A stepper motor has to be held at the end of a slide's base, in line with a ball screw. Take the motor's axis and front face as datum. The face is 42.3 mm square, with four M3 threads 4.5 mm deep on a 31 mm square and a pilot 22 mm across and 2 mm high. The body is 48 mm long. A 20 mm coupling turns on the shaft and begins 6 mm in front of the face. The base has two M4 threads, 10 mm to each side and 27 mm below the axis, and the flat bed lies 37 mm below it. The screw's true height varies by 0.3 mm either way, so the motor must be lined up after mounting and then locked. The part carries 0.37 kg and 0.55 N m, but no working thrust. Build 1,500 a year.

The load is light; the work lies in locating the motor and letting it move into line. I mill an 8 mm plate from 6061 flat bar in two set-ups and anodise it black.

A 22.1 mm seat centres the pilot. In front of it a 24 mm recess, 5.5 mm deep, gives the 20 mm coupling 2 mm all round. The M3 heads are sunk 3.5 mm, which leaves 4.5 mm of plate under them, so an M3 x 8 screw enters the motor by 3.5 mm.

The two base screws pass through 4.8 mm holes, which let the plate shift 0.4 mm each way. Their heads sit on the motor side, below the motor's body, so a long key can tighten them with the motor in place. The foot stays 0.5 mm above the bed, more than the shift.

The outline is 56 mm wide and reaches 65 mm above the bed. Four tapped M4 holes stand on a 47.14 mm square, just outside the motor's outline.

CAD program (OpenSCAD, mm):

```openscad
// Motor plate.

$fn = 96;

AXIS_Z = 37;  // screw axis above the underside of the base
CLEAR_M3 = 3.4;  // clearance hole by thread
SEAT_PLAY = 0.1;  // round the motor's pilot, with room for the anodising
MOTOR_HOLES = 31;
PILOT_D = 22;
BASE_H = 20;
PLATE_R = 2.5;
PLATE_EDGE = 0.4;
// the plate floats into line with the screw, and its foot stays above the base's underside
FIX_HOLE_D = 4.8;
FOOT_RELIEF = 0.5;
MOTOR_PLATE_W = 56;
MOTOR_PLATE_H = 65;
MOTOR_PLATE_T = 8;
MOTOR_PLATE_FOOT_R = 0.8;
RECESS_D = 24;
RECESS_DEPTH = 5.5;
MOTOR_CBORE_D = 6.5;
MOTOR_CBORE_DEPTH = 3.5;
PILOT_SEAT_D = PILOT_D + SEAT_PLAY;  // NEMA 17
// on the NEMA 23 square, tapped M4
SPARE_HOLES = 47.14;
SPARE_HOLE_D = 4;  // M4
SPARE_CSK_D = 5;
FIX_CBORE_D = 8;
FIX_CBORE_DEPTH = 4.5;
FIX_POINTS = [for (s = [-1, 1]) [s * BASE_H / 2, BASE_H / 2 - AXIS_Z]];  // the base's cores, from the screw axis

eps = 0.01;

function square(side) =
    [for (p = [[-1, -1], [1, -1], [1, 1], [-1, 1]]) p * side / 2];

// A round post with both ends chamfered.
module corner_post(r, thickness) {
    cylinder(r = r - PLATE_EDGE, h = thickness);
    translate([0, 0, PLATE_EDGE])
        cylinder(r = r, h = thickness - 2 * PLATE_EDGE);
}

// A plate about the screw axis; its height counts from the base's underside.
module plate_blank(width, height, thickness, foot_r) {
    hull()
        for (s = [-1, 1]) {
            translate([s * (width / 2 - PLATE_R), height - AXIS_Z - PLATE_R, 0])
                corner_post(PLATE_R, thickness);
            translate([s * (width / 2 - foot_r), FOOT_RELIEF - AXIS_Z + foot_r, 0])
                corner_post(foot_r, thickness);
        }
}

module through_hole(d) {
    translate([0, 0, -eps])
        cylinder(d = d, h = MOTOR_PLATE_T + 2 * eps);
}

// A 45 degree cone that widens a hole at the top face.
module top_chamfer(d, edge) {
    translate([0, 0, MOTOR_PLATE_T - edge])
        cylinder(r1 = d / 2, r2 = d / 2 + edge + eps, h = edge + eps);
}

// A counterbored hole from the top face, with its rim chamfered.
module cbore_hole(d, cbore_d, cbore_depth) {
    through_hole(d);
    translate([0, 0, MOTOR_PLATE_T - cbore_depth])
        cylinder(d = cbore_d, h = cbore_depth + eps);
    top_chamfer(cbore_d, PLATE_EDGE);
}

module plate() {
    difference() {
        plate_blank(MOTOR_PLATE_W, MOTOR_PLATE_H, MOTOR_PLATE_T, MOTOR_PLATE_FOOT_R);

        cbore_hole(PILOT_SEAT_D, RECESS_D, RECESS_DEPTH);

        for (p = square(MOTOR_HOLES))
            translate(p)
                cbore_hole(CLEAR_M3, MOTOR_CBORE_D, MOTOR_CBORE_DEPTH);

        for (p = square(SPARE_HOLES))
            translate(p) {
                through_hole(SPARE_HOLE_D);
                top_chamfer(SPARE_HOLE_D, (SPARE_CSK_D - SPARE_HOLE_D) / 2);
            }

        for (p = FIX_POINTS)
            translate(p) {
                through_hole(FIX_HOLE_D);
                translate([0, 0, -eps])
                    cylinder(d = FIX_CBORE_D, h = FIX_CBORE_DEPTH + eps);
            }
    }
}

plate();
```
